Job: hold a 0.3 mm mesh in front of an air conditioner's coil, where the owner can pull it out forwards, rinse it in a 400 mm basin and push it back. Two per unit, 400,000 a year.

Air comes in through the roof, between 30 and 167 mm off the wall, and through openings in the front deck between z 121 and 235 (z is height above the unit's lower edge). Both must be covered.

Guides under the roof carry the side edges: upper face at z 256.5, 282 mm clear between their webs, from 187 to 72 mm off the wall. The way in is a slot 281 mm wide and 2.8 mm high above that face. The deck's face is 200 mm off the wall. The shut front panel leaves about 5 mm ahead of it at the top and 12 mm at the bottom.

Expect dust, lukewarm water and careless handling.

One frame bent through a right angle covers both inlets: a run of 168 mm under the roof, a bend of 14.1 mm inside radius, and a run of 130 mm down the deck. It is 280 mm wide, for the 281 mm slot, and 2.1 mm thick, for the 2.8 mm height.

PP suits it, since it bends without cracking and doesn't mind water. The frame is moulded over the mesh, which lies on the core and stops 3 mm short of the edge so that plastic encloses it. At the sides of the bend, where the draft narrows the frame, about 1.75 mm of that is left.

The mould opens along the line that halves the bend. Both runs then lie at 45° to the pull, and all fifteen openings release without slides. The ribs between them are about 4 mm wide near the bend, and the draft widens them to about 6 mm towards the ends.

A tab 40 mm wide stands 5 mm forward at the lower edge, where the panel leaves most room for it.

CAD program (CadQuery, mm):

```python
"""Filter, as it lies in the mould: z is the pull, and the origin is the centre of the bend.

In the unit it is turned 45 degrees about x, so that the longer leg is level, and
the origin lies 186 mm off the wall, 242.5 mm above the unit's lower edge.
"""

from math import cos, radians, sin, tan
import cadquery as cq

DRAFT = 0.6
SLOPE = tan(radians(DRAFT))
FILTER_W = 280
FILTER_T = 2.1
MESH_T = 0.3
MESH_INSET = 3
FILTER_R = 14.1
FILTER_TOP = 168
FILTER_DROP = 130

# The side view, turned so that its axes run along the filter's two legs
SIDE = cq.Plane(origin=(0, 0, 0), xDir=(0, 1, -1), normal=(1, 0, 0))


def polar(radius, angle):
    return radius * cos(radians(angle)), radius * sin(radians(angle))


def filter_band(inner, outer, half_width, trim=0):
    """The filter between two radii, about the centre of its bend. Its legs lie 45 degrees either side of z."""
    top, bottom = FILTER_TOP - trim, trim - FILTER_DROP
    return (
        cq.Workplane(SIDE)
        .moveTo(top, inner)
        .lineTo(0, inner)
        .threePointArc(polar(inner, 135), (-inner, 0))
        .lineTo(-inner, bottom)
        .lineTo(-outer, bottom)
        .lineTo(-outer, 0)
        .threePointArc(polar(outer, 135), (0, outer))
        .lineTo(top, outer)
        .close()
        .extrude(half_width, both=True)
    )


def make_mesh():
    return filter_band(FILTER_R, FILTER_R + MESH_T, FILTER_W / 2 - MESH_INSET, MESH_INSET)


outer = FILTER_R + FILTER_T

# Both ends lean in by the draft, from z = -105 on
low = FILTER_W / 2 + 15 * SLOPE
high = FILTER_W / 2 - 125 * SLOPE
envelope = (
    cq.Workplane("XZ")
    .polyline([(-low, -120), (low, -120), (high, 20), (-high, 20)])
    .close()
    .extrude(150, both=True)
)
frame = filter_band(FILTER_R, outer, FILTER_W / 2 + 5).intersect(envelope)

# Drafted openings, narrowing downwards
opening = (
    cq.Workplane("XY")
    .rect(86, 40.3)
    .workplane(offset=-130)
    .rect(86 - 260 * SLOPE, 40.3 - 260 * SLOPE)
    .loft(ruled=True)
    .val()
)
openings = (
    cq.Workplane("XY", origin=(0, 12.6, 20))
    .rarray(90, 42.8, 3, 5)
    .eachpoint(lambda loc: opening.moved(loc), useLocalCoordinates=True)
)
frame = frame.cut(openings)

tab = (
    cq.Workplane(SIDE)
    .moveTo(-outer - 5, -FILTER_DROP)
    .rect(6, 2, centered=False)
    .extrude(20, both=True)
)

result = frame.union(tab).cut(make_mesh())
```
